A toy-size motor drives its gear train through this first gear, 6,000 a year. The motor's 2 mm shaft has a straight knurl 2.15 mm across, turns at up to 9,500 rpm and stalls at 2.8 mN m. A nylon crown gear of module 0.5 with 26 teeth crosses the shaft at a right angle; its teeth lie between 6.3 and 7.3 mm from its own axis, with their roots 3 mm from the motor's axis, and the shaft ends 5.25 mm from the crown's axis. The reduction should be close to 2.9, and the room round the shaft is 6.4 mm wide.

Nine teeth against 26 give 2.89. So few teeth have weak roots, so the profile is shifted outward by 0.3 module. The tip circle becomes 5.7 mm, which fits the 6.4 mm room and clears the crown's roots by 0.15 mm.

I mould it in acetal, which runs well against nylon at this speed. At stall a tooth carries only 2.8 / 2.25 = 1.2 N.

The bore is 1.95 mm, and the knurl bites into it, so no key or glue is needed. That leaves 0.8 mm of wall under the tooth roots. A 0.3 mm chamfer at one end starts the bore on the shaft.

The gear is 4 mm long. Pressed flush with the shaft's end, it covers 5.25 to 9.25 mm from the crown's axis, so the crown's 1 mm wide teeth are engaged over their whole width even if the motor sits a little forward or back.

CAD program (CadQuery, mm):

```python
"""Pinion.

The motor's axis is z. The chamfered end, at z = 0, faces the motor; the end at z = 4 is flush with the shaft's, 5.25 mm from the crown's axis.
"""

import math
import cadquery as cq

MODULE, PRESSURE_ANGLE, BACKLASH = 0.5, 20, 0.1
ROOT_R = 0.12
PINION = (9, 0.3, 0.9, 1.25)  # teeth, shift, addendum, dedendum; in modules
PINION_L = 4
PINION_BORE = 1.95  # pressed over the motor shaft's knurl, until the shaft's end meets the flat anvil
LEAD_IN = 0.3


def polar(radius, angle):
    return radius * math.cos(math.radians(angle)), radius * math.sin(math.radians(angle))


def half_tooth(gear, radius):
    """Half the angle that an involute tooth covers at that radius, in degrees."""
    teeth, shift = gear[:2]
    alpha = math.radians(PRESSURE_ANGLE)
    thickness = MODULE * (math.pi / 2 + 2 * shift * math.tan(alpha)) - BACKLASH / 2
    beta = math.acos(min(MODULE * teeth / 2 * math.cos(alpha) / radius, 1))
    return math.degrees(thickness / (MODULE * teeth) + math.tan(alpha) - alpha - math.tan(beta) + beta)


def toothed(gear, length):
    """A spur gear with one tooth on +x."""
    teeth, shift, addendum, dedendum = gear
    pitch = MODULE * teeth / 2
    root, tip = pitch - MODULE * (dedendum - shift), pitch + MODULE * (addendum + shift)
    start = max(pitch * math.cos(math.radians(PRESSURE_ANGLE)), root)
    radii = (start, (2 * start + tip) / 3, tip)
    right, left = [[polar(r, side * half_tooth(gear, r)) for r in radii] for side in (-1, 1)]
    foot_right, foot_left = [polar(0.9 * root, side * half_tooth(gear, start)) for side in (-1, 1)]
    tooth = (
        cq.Workplane("XY")
        .moveTo(*foot_right)
        .lineTo(*right[0])
        .threePointArc(right[1], right[2])
        .lineTo(*left[2])
        .threePointArc(left[1], left[0])
        .lineTo(*foot_left)
        .close()
        .extrude(length)
    )
    wheel = cq.Workplane("XY").circle(root).extrude(length)
    for i in range(teeth):
        wheel = wheel.union(tooth.rotate((0, 0, 0), (0, 0, 1), i * 360 / teeth))
    return (
        wheel.edges("|Z")
        .filter(lambda edge: math.hypot(edge.Center().x, edge.Center().y) < root + 0.01)
        .fillet(ROOT_R)
    )


pinion = (
    toothed(PINION, PINION_L)
    .faces(">Z")
    .workplane(origin=(0, 0, 0))
    .hole(PINION_BORE)
)
# the edge of the bore at the motor's end
pinion = (
    pinion.faces("<Z")
    .edges(cq.selectors.NearestToPointSelector((0, 0, 0)))
    .chamfer(LEAD_IN)
)

result = pinion
```
